One corner of an air cylinder's rear cap has to be held down and fed with air at the same spot. This part does both. Datum: its axis, z = 0 at the cap's rear face, positive outward.

The cap has a 10.5 mm recess there. At its bottom lies a sealing washer, 10 mm outside, whose top is at z -11.5. A 6.4 mm hole leads on to the barrel, whose M6 thread starts at z -15 and is 14 mm deep. The air goes on through that thread's hole.

A hose elbow screws in from behind: M7 x 1, 5 mm of thread, O-ring groove 6.4 to 9 mm in its face, hexagon 12 mm across flats. The hexagon must turn clear of the cap.

Air: up to 10 bar, enough to fill 942 mm² of piston area at 300 mm/s. Clamping torque is 5 N m. Make 300 a year.

The recess allows a 10 mm head, and the elbow needs an M7 thread inside it. That leaves 1.5 mm of wall, so the part is alloy steel, 42CrMo4, turned from bar and zinc plated.

The head is 12.1 mm long and ends 0.6 mm outside the cap, so the elbow's hexagon turns freely. Its flat end covers the 9 mm O-ring groove.

The port takes up the usual place for a key, so a 4 mm hexagon socket is broached below it, 2.2 mm deep. The screw is tightened through the port before the elbow goes in.

The shank is 16 mm long and reaches 12.5 mm into the barrel. A 2.5 mm bore carries the air at 942 x 0.3 / 4.9 = 58 m/s and leaves about 13 mm² of steel in the thread's core. At 5 N m the pull is about 4.2 kN, or 320 MPa.

The model, in build123d:

```python
"""Air screw. Hollow M6 cap screw with the corner port in its steel head and a key socket under that: it holds the cap and passes the air.
Here z = 0 is the underside of the head, which lies at z -11.5 from the cap's rear face; positive is outward, as in the brief."""

import math
from build123d import *

DRILL_POINT = 140
PORT_D, PORT_PITCH, PORT_THREAD = 7, 1, 7.5  # M7 face-sealed port (ISO 16030): 6 of full thread, and the lead of a bottoming tap
PORT_DRILL, PORT_CORE = PORT_D - PORT_PITCH, PORT_THREAD + 1.5 * PORT_PITCH
AIR_SEAT, AIR_PROUD = 11.5, 0.6
AIR_HEAD_D = 10
AIR_HEAD_H = AIR_SEAT + AIR_PROUD
AIR_SCREW_L = 16
AIR_BORE = 2.5
AIR_KEY, AIR_KEY_PLAY, AIR_KEY_DEPTH, AIR_KEY_PILOT, AIR_TIP, AIR_EDGE = 4, 0.06, 2.2, 2.5, 0.6, 0.1
ON_BASE = (Align.CENTER, Align.CENTER, Align.MIN)
HANGING = (Align.CENTER, Align.CENTER, Align.MAX)
CUT = Mode.SUBTRACT


def section(points):
    """Half section through the z axis, from (radius, z) corners."""
    with BuildSketch(Plane.XZ) as half:
        Polygon(*points, align=None)
    return half.sketch


def rim(part, d, z):
    """The circular edges of diameter d round the z axis at height z."""
    return [e for e in part.edges().filter_by(GeomType.CIRCLE) if abs(e.radius - d / 2) < 1e-3 and (e.arc_center - Vector(0, 0, z)).length < 1e-3]


def point_of(d):
    """Height of a drill's point."""
    return d / 2 / math.tan(math.radians(DRILL_POINT / 2))


def blind_hole(d, depth, thread=None, thread_depth=0):
    """A drilled hole from z = 0 downward, its upper part tapped or reamed to the diameter `thread`."""
    mouth = [(thread / 2, 0), (thread / 2, -thread_depth), (d / 2, -thread_depth)] if thread else [(d / 2, 0)]
    with BuildPart() as hole:
        revolve(section([(0, 0), *mouth, (d / 2, -depth), (0, -depth - point_of(d))]), Axis.Z)
    return hole.part


with BuildPart() as screw:
    Cylinder(AIR_HEAD_D / 2, AIR_HEAD_H, align=ON_BASE)
    Cylinder(6 / 2, AIR_SCREW_L, align=HANGING)
    chamfer(rim(screw, 6, -AIR_SCREW_L), AIR_TIP)
    chamfer(rim(screw, AIR_HEAD_D, AIR_HEAD_H), AIR_EDGE)
    Hole(AIR_BORE / 2)
    with Locations((0, 0, AIR_HEAD_H)):
        CounterBoreHole(PORT_DRILL / 2, PORT_D / 2, PORT_THREAD, PORT_CORE)
        add(blind_hole(AIR_KEY, PORT_CORE + AIR_KEY_PILOT), mode=CUT)
    with BuildSketch(Plane.XY.offset(AIR_HEAD_H - PORT_CORE)):
        RegularPolygon((AIR_KEY + AIR_KEY_PLAY) / 2, 6, major_radius=False)
    extrude(amount=-AIR_KEY_DEPTH, mode=CUT)

result = screw.part
```
